Twenty-two magnets face inward round the stator of an outrunner motor. The part wanted here stands behind them, closes their magnetic circuit and holds them against centrifugal force.

Lengths are from its rear end:

- Magnets: 2.2 g each, outer faces on 77.5 mm diameter, from 2 to 17 mm, bonded in.
- Front: a cap's spigot of 77.59 mm enters from 19.5 back to 15 mm, and the cap's shoulder stops at 19.5. The spigot's last 2 mm are a comb, with its teeth between the magnets.
- Rear: another ring's spigot of 77.59 mm enters 1.85 mm. Both spigots are aluminium, bored to 75 mm.
- Outside diameter: at most 90 mm.
- Speed up to 9,400 rpm, torque 4.5 N m, outdoors.
- It is among the heavier parts of a flying machine, so every gram counts.

Plan for 1,500 a year.

The part has to carry flux, so it is steel, and mild steel S235 is cheap and magnetically soft. Tube stock wastes little. It is turned in soft jaws, because a thin ring would be squeezed out of round by hard ones, and painted black outside against rust. The bore stays bare for the bond and the spigots, so once the magnets are in, the strips of about 2.5 mm between them are brushed with epoxy varnish.

The bore is 77.5 mm straight through, which serves the magnets and both press spigots in one cut. The length is 19.5 mm, from shoulder to shoulder.

Flux sets the wall, since strength asks for little. At 9,400 rpm the ring's own mass gives 7,850 × 39² = 12 MPa and the magnets add about 10 MPa. The spigots add most: their thin aluminium walls take up about four fifths of the 0.09 mm press, and the other 0.018 mm stretches the ring, which gives 210,000 × 0.018 / 77.5 = 49 MPa. Together that is about 70 MPa, against a yield point of 235 MPa. A wall of 1.8 mm makes the outside 81.1 mm and the mass 68 g. It works close to saturation, which I accept for the weight. All edges have a 0.3 mm chamfer, which also leads the spigots in.

The model, in build123d:

```python
"""Flux ring."""

from build123d import *

BELL_D = 81.1
EDGE = 0.3  # broken edges and small lead-ins
STATOR_D = 72
AIR_GAP = 0.45
MAGNET_T = 2.3
RING_BORE = STATOR_D + 2 * (AIR_GAP + MAGNET_T)
END_RING_AT = 11.5
END_RING_L = 3
RING_AT = END_RING_AT + END_RING_L
CAP_AT = 34
RING_L = CAP_AT - RING_AT
outer_d = BELL_D
bore = RING_BORE
length = RING_L
edge = EDGE

with BuildPart() as ring:
    with BuildSketch():
        Circle(outer_d / 2)
        Circle(bore / 2, mode=Mode.SUBTRACT)
    extrude(amount=length)
    if edge:
        chamfer(ring.edges().filter_by(GeomType.CIRCLE), edge)

result = ring.part
```
